In a drilling robot, the hammer's cradle floats on two rods so that its blows don't reach the feed screw. Each rod slides in two bushes, 240 bushes a year.

The rod is hardened, ground and 15.875 mm in diameter. A bush sits in a 20 mm bore through an aluminium deck 15.88 mm thick, entered from the deck's outer face. 40 mm beyond that face is the cradle's yoke. It moves up to 10 mm either way and must then be stopped by the bush. A coil spring, 25 mm inside, stands round the rod between deck and yoke, and needs guiding.

The 500 N thrust acts 62 mm beside the rods. With the bushes' middles 102 mm apart, each one sees about 150 N sideways. The rods stand 160 mm apart and also hold the hammer against its drilling torque, up to 60 Nm. That adds up to 190 N on each bush, so the worst placed sees about 340 N. The motion is small and fast, 45 blows a second, in concrete dust. An oiled felt lies on the rod on the deck's other side.

Short, fast strokes against a hard rod suit phosphor bronze. The bush is turned, with seat and bore finished in one chucking so that they run true.

- The seat is 20.06 mm for a press fit in the deck. The bore is made 15.97 mm, because pressing closes it a little; the rod keeps a running fit.
- Outside the deck the bush continues for 30 mm. Against a 40 mm gap that leaves exactly 10 mm, so its end is the stop. A step to 23 mm passes the stop's knock to the deck's face, not to the press fit.
- The same 23 mm guides the spring with 1 mm a side.
- The total length of 46 mm spreads the side load: 340 N over 15.97 × 43 mm is about 0.5 MPa, still low for oiled bronze.
- Near the outer end a groove, 18.9 mm in diameter and 2.5 mm wide, holds an O-ring that wipes dust off the rod. A 1.78 mm cord is squeezed by 15 per cent there.

CAD program (CadQuery, mm):

```python
"""Float bush."""

import cadquery as cq

T16 = 15.88
FLOAT = 10
FLOAT_GAP = 40
FLOAT_BUSH_D = 20
FLOAT_BORE = 15.97
WIPER_GROOVE = 18.9
WIPER_Z = (24.5, 27)


def turned(profile):
    """A piece of revolution about z from (diameter, z) corners."""
    return (
        cq.Workplane("XZ")
        .polyline([(d / 2, z) for d, z in profile])
        .close()
        .revolve(360, (0, 0, 0), (0, 1, 0))
    )


stop, tight = FLOAT_GAP - FLOAT, FLOAT_BUSH_D + 0.06  # its long end guides the spring and ends the float
groove = [(FLOAT_BORE, WIPER_Z[1]), (WIPER_GROOVE, WIPER_Z[1]), (WIPER_GROOVE, WIPER_Z[0]), (FLOAT_BORE, WIPER_Z[0])]

result = turned([(FLOAT_BORE, -T16), (tight - 1, -T16), (tight, 1 - T16), (tight, 0), (23, 0), (23, stop - 1), (21, stop), (FLOAT_BORE, stop), *groove])
```
